A vacuum pump leaves the factory clean and must reach the customer that way. This piece keeps dust out of its two inlets. Heights in mm above the pump's flange.

- It goes over an upright aluminium sleeve: 140.9 diameter up to 15, 135 up to 47.5, 134.4 up to 118, then 133 up to the open top at 159.
- The side inlet, from 62 to 98, must be covered too.
- A rubber O-ring of 3.5 mm cord stands out of the sleeve at height 6, to 142.4 diameter. It may be touched but not cut.
- The cover must stay on in transit and come off by hand, without tools.
- It seals no vacuum and sheds no particles.
- 2,000 a year.

Polypropylene is clean, tough and cheap, and 2,000 a year justifies a mould. A single cap with a centre gate fills evenly.

The O-ring does the holding. The skirt's bore is 141.6 mm, so it squeezes the cord by 0.4 mm on each side: enough to grip, with no clip to break. A lead-in at the mouth slides over the rubber.

The mouth stops 4 mm above the flange, because the ceiling lands on the sleeve's rim first. That gap leaves the skirt's edge free to pull on.

The wall is 1.8 mm, thickening to about 2.4 at the skirt, which is stretched. The wall tapers about half a degree, inside and out, so that the long cap leaves its mould, and still clears the sleeve by about 0.5 mm at the closest place above the skirt. Rounded corners help the plastic flow and take knocks. The top's outer corner has a radius of 3.4 mm. Round a sharp inner corner, that would leave just 1.1 mm of wall, 0.7 too little, so the inner corner has a radius of 1.6 mm, which keeps the 1.8. The sleeve's rim has a 1 mm chamfer and clears it. The four corners where the skirt meets the wall, inside and out, have 1.2 mm each.

CAD program (FreeCAD, mm):

```python
"""Shipping cover, mouth down. z = 0 is its mouth, 4 mm above the pump's flange; COVER_Z and SLEEVE_Z count from the underside of the pump's base."""

import FreeCAD as App
import Part
from FreeCAD import Vector

LEAD_R = 0.7
BASE_H = 52.5
FLANGE_T = 9.5
SLEEVE_Z = BASE_H + FLANGE_T
SLEEVE_H = 159
COVER_Z, COVER_WALL, COVER_R, COVER_TOP_R, COVER_CORNER = 66, 1.8, 70.5, 69.1, 3.4
SKIRT_R, SKIRT_BORE_R, SKIRT_H = 73, 70.8, 15  # the skirt grips the sleeve's O-ring
SKIRT_CORNER = 1.2  # where the skirt meets the wall, inside and out
COVER_H = SLEEVE_Z + SLEEVE_H + COVER_WALL - COVER_Z

ceiling = COVER_H - COVER_WALL
points = [(SKIRT_BORE_R + LEAD_R, 0), (SKIRT_R + 0.2, 0), (SKIRT_R, SKIRT_H), (COVER_R, SKIRT_H + 2),
          (COVER_TOP_R, COVER_H), (0, COVER_H), (0, ceiling), (COVER_TOP_R - COVER_WALL, ceiling),
          (COVER_R - COVER_WALL, SKIRT_H + 1), (SKIRT_BORE_R - 0.15, SKIRT_H - 0.7), (SKIRT_BORE_R, 1.2)]
section = Part.Face(Part.makePolygon([Vector(x, 0, z) for x, z in points + points[:1]]))
cover = section.revolve(Vector(0, 0, 0), Vector(0, 0, 1), 360)

corners = [(COVER_CORNER, [COVER_H]),
           (COVER_CORNER - COVER_WALL, [ceiling]),  # about the same centre, so that the wall keeps its thickness
           (SKIRT_CORNER, [SKIRT_H - 0.7, SKIRT_H, SKIRT_H + 1, SKIRT_H + 2])]
for radius, heights in corners:
    edges = [e for e in cover.Edges
             if isinstance(e.Curve, Part.Circle) and any(abs(e.CenterOfMass.z - z) < 0.001 for z in heights)]
    cover = cover.makeFillet(radius, edges)

result = cover
Part.show(result)
```
